A robot's turret may turn 182° each way, which no fixed stop allows. This part slides in a straight channel and is pushed to either end by a striker under the turret.

Datum: middle of the channel floor.
- Channel: 48 mm wide. A keeper 44 mm above the floor covers its outer 10 mm and is 16 mm thick.
- Travel: 51 mm each way.
- Each end carries a Ø35 steel tube on the line of travel; 68 mm must remain between the two tubes.
- Striker: flat upright flanks, 48 mm wide, on a mean radius of 203 mm about the turret's axis, which lies 210 mm inward. Its lower edge is 50 mm above the floor.
- Push: 80 kN in a crash.
- Quantity: 1,000 a year.

Hard contact and sliding call for 42CrMo4, milled from flat bar, then quenched and tempered.

The body is 80 × 47.4 × 43.5 mm, so it has 0.6 mm of play across the channel and 0.5 mm under the keeper. Each end has a seat 6 mm deep for its tube, which leaves the 68 mm between them.

A nose rises to 71 mm and overlaps the striker by 21 mm. It is 40 mm wide at most: at the end of travel the striker's middle then stands 51 − 20 − 24 = 7 mm past centre, which is 2°. The dog moves straight while the striker swings, so the flanks meet at changing angles. The nose's flanks are therefore arcs of 80 mm radius, which keep contact off the corners in the last 12 mm of travel and in a crash. Before that the striker pushes on an inner edge, its own or the nose's, against no more than the dog's friction and inertia. Once hardened, a sharp edge could chip and score the striker, so the nose's upright edges are rounded to 1 mm.

In a crash the nose's root sees 80 kN × 17 mm / 6,870 mm³, about 200 MPa. A sharp corner there would raise the stress and could crack in quenching, so the root has a 3 mm radius all round. The striker passes 6.5 mm above the body, which leaves 3.5 mm over the radius. The keeper ends 4 mm from the nose, which leaves 1 mm beside it, and the dog's play takes 0.3 mm of that at most. On the inner side the body stands out only 0.7 mm from the nose, so there the radius runs out in the body's side, 1.1 mm above its top.

The model, in build123d:

```python
"""Stop dog."""

import math
from collections import namedtuple
from build123d import *

X, Y, Z = Vector(1, 0, 0), Vector(0, 1, 0), Vector(0, 0, 1)


def facing(way, x=0, y=0, z=0):
    """The plane through a point that looks along way. Its first axis is x, or y if it looks along x."""
    return Plane((x, y, z), x_dir=Y if way.X else X, z_dir=way)


LEAD = 0.5
DOG = (80, 47.4, 43.5)
DOG_NOSE, DOG_CROWN = (40, 33, 6.5, 71), (80, 20)  # length, width, its middle inward, its top; the flanks' radius, their centres inward
NOSE_EDGE, NOSE_ROOT = 1, 3  # radii of the nose's upright edges and of its root
CRUSH_TUBE = (27, 35, 63)
CRUSH_SEAT = 6
DOG_ENDS = [facing(way, way.X * DOG[0] / 2, 0, DOG[2] / 2) for way in (X, -X)]


def outline(points):
    """A face inside corners (u, v). A third number rounds the corner, or chamfers it if negative."""
    corners = []
    for before, here, after in zip(points[-1:] + points[:-1], points, points[1:] + points[:1]):
        corner, size = Vector(here[:2]), here[2] if len(here) > 2 else 0
        back, on = ((Vector(p[:2]) - corner).normalized() for p in (before, after))
        half = math.radians(back.get_angle(on)) / 2
        leg = size / math.tan(half) if size > 0 else -size
        crown = corner + (back + on).normalized() * (size / math.sin(half) - size) if size > 0 else None
        corners.append((corner + back * leg, crown, corner + on * leg))
    edges = []
    for (start, crown, end), following in zip(corners, corners[1:] + corners[:1]):
        if crown is not None:
            edges.append(Edge.make_three_point_arc(start, crown, end))
        elif start != end:
            edges.append(Edge.make_line(start, end))
        if end != following[0]:
            edges.append(Edge.make_line(end, following[0]))
    return Face(Wire(edges))


def oblong(width, height, radius=0, u=0, v=0):
    """The corners of a rounded rectangle about (u, v)."""
    return [(u + a * width / 2, v + b * height / 2, radius) for a, b in ((-1, -1), (1, -1), (1, 1), (-1, 1))]


def inset(points, by):
    """The same corners, moved inward."""
    corners = [Vector(p[:2]) for p in points]
    sense = math.copysign(1, sum(a.cross(b).Z for a, b in zip(corners, corners[1:] + corners[:1])))
    moved = []
    for before, here, after, point in zip(corners[-1:] + corners[:-1], corners, corners[1:] + corners[:1], points):
        first, second = (here - before).normalized(), (after - here).normalized()
        mitre = Z.cross(first + second) * (sense * by / (1 + first.dot(second)))
        radius = point[2] - by * math.copysign(1, sense * first.cross(second).Z) if len(point) > 2 and point[2] else 0
        moved.append((here.X + mitre.X, here.Y + mitre.Y, radius))
    return moved


def spin(profile, at=Plane.XY, mode=Mode.ADD, arc=360):
    """Revolves corners (radius, height) about the plane's normal."""
    half_plane = Plane(at.origin, x_dir=at.x_dir, z_dir=-at.y_dir)
    revolve(half_plane * outline(profile), Axis(at.origin, at.z_dir), arc, mode=mode)


def slab(points, start, end, at=Plane.XY, mode=Mode.ADD, draft=0):
    """Extrudes an outline along the plane's normal; with draft it narrows from start to end."""
    face = at.offset(start) * outline(points)
    if draft:
        narrow = inset(points, abs(end - start) * math.tan(math.radians(draft)))
        loft([face, at.offset(end) * outline(narrow)], ruled=True, mode=mode)
    else:
        extrude(face, end - start, dir=at.z_dir, mode=mode)


def rounds(diameter, start, end, at=Plane.XY, points=((0, 0),), mode=Mode.ADD):
    """Cylinders along the plane's normal."""
    with Locations(*[at.location * Pos(u, v, (start + end) / 2) for u, v in points]):
        Cylinder(diameter / 2, abs(end - start), mode=mode)


Seat = namedtuple("Seat", "name at size mouth floor lead", defaults=(0,))  # size: a diameter, or width, height, radius


def machine(seats):
    """Cuts faces and bores. Mouth and floor are heights over each seat's plane."""
    for seat in seats:
        if isinstance(seat.size, tuple):
            slab(oblong(*seat.size), seat.floor, seat.mouth, seat.at, Mode.SUBTRACT)
        else:
            r = seat.size / 2
            mouth = [(r, seat.mouth - seat.lead), (r + seat.lead, seat.mouth)] if seat.lead else [(r, seat.mouth)]
            spin([(0, seat.floor), (r, seat.floor), *mouth, (0, seat.mouth)], seat.at, Mode.SUBTRACT)


DOG_SEATS = [Seat("tube seat", end, CRUSH_TUBE[1] + 0.2, 0, -CRUSH_SEAT, LEAD) for end in DOG_ENDS]

(length, width, middle, top), (radius, centre) = DOG_NOSE, DOG_CROWN
with BuildPart() as dog:
    slab(oblong(DOG[0], width, v=middle), DOG[2], top)
    for side in (1, -1):
        # turned, to keep the cylinders' seams off the flanks
        rounds(2 * radius, 0, top, Plane.XY.rotated((0, 0, 90)), [(centre, side * (radius - length / 2))], Mode.INTERSECT)
    fillet(dog.edges().filter_by(Axis.Z), NOSE_EDGE)
    # The root is rounded on a larger block, which is then cut to the body's outline: the radius runs out in its inner side
    slab(oblong(100, 100), 0, DOG[2])
    shelf = dog.faces().filter_by(Axis.Z).sort_by(Axis.Z)[1]
    fillet(shelf.inner_wires()[0].edges(), NOSE_ROOT)
    slab(oblong(*DOG[:2], 3), -1, top + 1, mode=Mode.INTERSECT)
    machine(DOG_SEATS)

result = dog.part
```
